A small rotary table is locked by an M5 screw that pushes inward on its 76 mm iron drum, and this piece goes between the two so that the turning screw never rubs the drum. It slides in the same threaded hole, which is 12.3 mm long from the housing's outside to the drum and is centred 5 mm below the table's running face; the drum's full diameter ends 7 mm below that face. At 1.6 N·m the screw pushes with 1.6 kN, the drum is oiled and may be turned while the lock drags, and 1,000 pieces are needed a year.

Bronze slides on iron without seizing, which matters when someone cranks the table with the lock half on. The plug is a plain cylinder, turned from CuAl10 bar.

An M5 thread leaves about 4.13 mm between its crests, so 4.1 mm is the largest diameter that still slides through. Each end has a 0.2 mm chamfer, which leaves a face of 3.7 mm. Centred 5 mm down, this face ends at 6.85 mm and stays on the drum's full diameter. The pressure is 1,600 N / 10.8 mm² = 149 MPa, which this bronze bears.

The face is flat. Across 3.7 mm the drum curves away by only 0.05 mm, so the plug soon beds in. A length of 4 mm leaves 8.3 mm of the hole for the screw's thread; a longer plug would take that from it.

The part in build123d (millimetres):

```python
"""Lock plug. The lock screw presses it onto the table's drum."""

from build123d import *

EDGE = 0.5  # broken edges
PLUG_D, PLUG_L, PLUG_EDGE = 4.1, 4, 0.2


def turned(profile):
    """Adds a body of revolution from its (radius, z) outline."""
    with BuildSketch(Plane.XZ) as section:
        Polygon(*profile, align=None)
    revolve(section.sketch, Axis.Z)


def rod(d, z0, z1, edge0=EDGE, edge1=EDGE):
    """The outline of one chamfered diameter, from z0 to z1."""
    points = [(d / 2 - edge0, z0), (d / 2, z0 + edge0), (d / 2, z1 - edge1), (d / 2 - edge1, z1)]
    return list(dict.fromkeys(points))


d = PLUG_D
length = PLUG_L
edge = PLUG_EDGE

with BuildPart() as bar:
    turned([(0, 0), *rod(d, 0, length, edge, edge), (0, length)])

result = bar.part
```
